A scissor's blade set slides into a slot in an aluminium nose, and this part keeps it there. Measured from the slot's middle plane, the nose's cheeks run from 5 to 13 mm on each side. The far cheek is reamed 4 mm right through. The near cheek is reamed 4 mm as far as 8 mm out, then tapped M3 to its outer face. Between them lies the blade's steel shank, 9.5 mm thick, with a 4 mm hole.

The shank pushes across the part with up to 716 N. A fitter takes it out from the far side at every blade change, using a hand key, and it must not stick out on that side. Oil mist and cut fibres are about. We'll need 1,200 a year.

As a beam over a span of about 13 mm between the cheeks, a 4 mm pin sees some 240 MPa in bending from 716 N. Shear is only 29 MPa. Bending therefore picks the material: 42CrMo4, turned from bright bar, ground and blackened.

The body is 3.97 mm across, a close sliding fit in the 4 mm holes, and 20.8 mm long. It ends 0.2 mm below the far cheek's face. Its shoulder stops against the step in the near cheek, and an M3 end draws it home there. The thread thus only holds the pin in place, while the plain body carries the load. Every cut jolts the pin, though, and so short a thread can work loose if it is fitted dry. It therefore gets a drop of medium-strength threadlocker, on a thread wiped free of oil, at every blade change; the hand key still undoes it. A short relief behind the thread lets the shoulder seat flat, and a chamfer leads the body through the shank.

The socket takes a 2 mm hexagon key and is 2.5 mm deep. Its drilling stops well outside the shank, so the loaded length stays solid.

The part in OpenSCAD (millimetres):

```openscad
// Retaining pin. Pin with a hexagon socket and an M3 end; its shoulder is z = 0.

$fn = 96;

NOSE_W = 26;
LEAD_IN = 0.5;
M3 = [3, 0.5];
DRILL_POINT = 140;
SEAT_PLAY = 0.03;
PIN_D = 4;
PIN_SHOULDER_Y = -8;
PIN_PROUD = 2.5;
PIN_SUNK = 0.2;
PIN_KEY = 2;
PIN_SOCKET_L = 2.5;
PIN_DRILL_L = 3.5;
PIN_RELIEF_D = 2.3;
PIN_RELIEF_L = 1.5;
PIN_RIM_D = 3.7;
RUNNING_PLAY = 0.04;
PIN_BODY_L = NOSE_W / 2 - PIN_SUNK - PIN_SHOULDER_Y;
PIN_THREAD_L = NOSE_W / 2 + PIN_PROUD + PIN_SHOULDER_Y;
eps = 0.01;

function point_length(d) = d / 2 / tan(DRILL_POINT / 2);

r = (PIN_D - SEAT_PLAY) / 2;
thread_r = M3[0] / 2;

module turned_body() {
    rotate_extrude()
        polygon([
            [0, -PIN_THREAD_L], [thread_r - LEAD_IN, -PIN_THREAD_L], [thread_r, LEAD_IN - PIN_THREAD_L],
            [thread_r, -PIN_RELIEF_L], [PIN_RELIEF_D / 2, -PIN_RELIEF_L], [PIN_RELIEF_D / 2, 0],
            [PIN_RIM_D / 2, 0], [r, LEAD_IN], [r, PIN_BODY_L], [0, PIN_BODY_L]
        ]);
}

// Drilled hole with its conical point, down from z = 0.
module drill() {
    rotate_extrude()
        polygon([
            [0, -PIN_DRILL_L - point_length(PIN_KEY)], [PIN_KEY / 2, -PIN_DRILL_L],
            [PIN_KEY / 2, eps], [0, eps]
        ]);
}

// Hexagon socket, sized across its flats, down from z = 0.
module socket() {
    translate([0, 0, -PIN_SOCKET_L])
        cylinder(h = PIN_SOCKET_L + eps, r = (PIN_KEY + RUNNING_PLAY) / 2 / cos(30), $fn = 6);
}

difference() {
    turned_body();
    translate([0, 0, PIN_BODY_L]) {
        drill();
        socket();
    }
}
```
